To tighten a crawler's track, its front idler must move along the side beam. This part carries the idler and slides inside the beam.

Datum: the idler's axis with a new track tight. The beam's open mouth lies 254 mm behind it, and inside the beam is a clear rectangular bore, 52 mm wide and 72 mm high, with 4 mm corners. Its centreline runs 8 mm above the idler's axis. The idler's bearing housing is a steel cylinder of 80 mm diameter lying across. A lug on the slider's top, from 154 to 174 mm, takes the adjusting screw, whose axis is 83 mm above the idler's. The slider must be able to go back 80 mm, and forward 29 mm as the track stretches.

Worst loads: 14.7 kN rearward at the idler in reverse, or 7.4 kN upward when half the machine stands on it. Mud and water. 400 a year.

The bore it runs in is rectangular, so a rectangular hollow section needs no machining to slide. I saw it from S355 tube, 50 x 70 x 5 mm, which leaves 1 mm on every side for paint and dirt.

The upward load decides the section, with the track stretched and the slider 29 mm further out: 7.4 kN × 283 mm = 2.09 kN m at the beam's mouth, about 112 MPa. The rearward load, 83 mm below the screw, gives 1.22 kN m and 65 MPa.

The tube runs to 480 mm behind the idler's axis, so 226 mm stays engaged with a new track tight, 197 mm with a stretched one, and more as it goes back. At 197 mm the mouth reacts with 7.4 × 480 / 197 = 18.0 kN; a shorter overlap would raise that.

The front end is notched to a 40 mm radius, centred 8 mm below the tube's centreline. The side and bottom walls fit against the bearing housing and are welded to it; the top wall passes above it without touching.

CAD program (CadQuery, mm):

```python
"""Slider. z runs rearward from the idler's axis, y up from the tube's centreline, which lies 8 mm above that axis."""

import cadquery as cq

END_Z = 247
TUBE_CORNER = 8
BEAM_Z = 255
IDLER_HOUSING_D = 80
SLIDER_W, SLIDER_H, SLIDER_WALL, SLIDER_FROM, SLIDER_TO = 50, 70, 5, 22, 480  # lengths count from the idler's axis

bore = (
    cq.Workplane("XY", origin=(0, 0, SLIDER_FROM))
    .rect(SLIDER_W - 2 * SLIDER_WALL, SLIDER_H - 2 * SLIDER_WALL)
    .extrude(SLIDER_TO - SLIDER_FROM)
    .edges("|Z")
    .fillet(TUBE_CORNER - SLIDER_WALL)
)
idler_housing = (
    cq.Workplane("YZ")
    .center(END_Z - BEAM_Z, 0)
    .circle(IDLER_HOUSING_D / 2)
    .extrude(SLIDER_W, both=True)
)
slider = (
    cq.Workplane("XY", origin=(0, 0, SLIDER_FROM))
    .rect(SLIDER_W, SLIDER_H)
    .extrude(SLIDER_TO - SLIDER_FROM)
    .edges("|Z")
    .fillet(TUBE_CORNER)
    .cut(bore)
    .cut(idler_housing)
)

result = slider
```
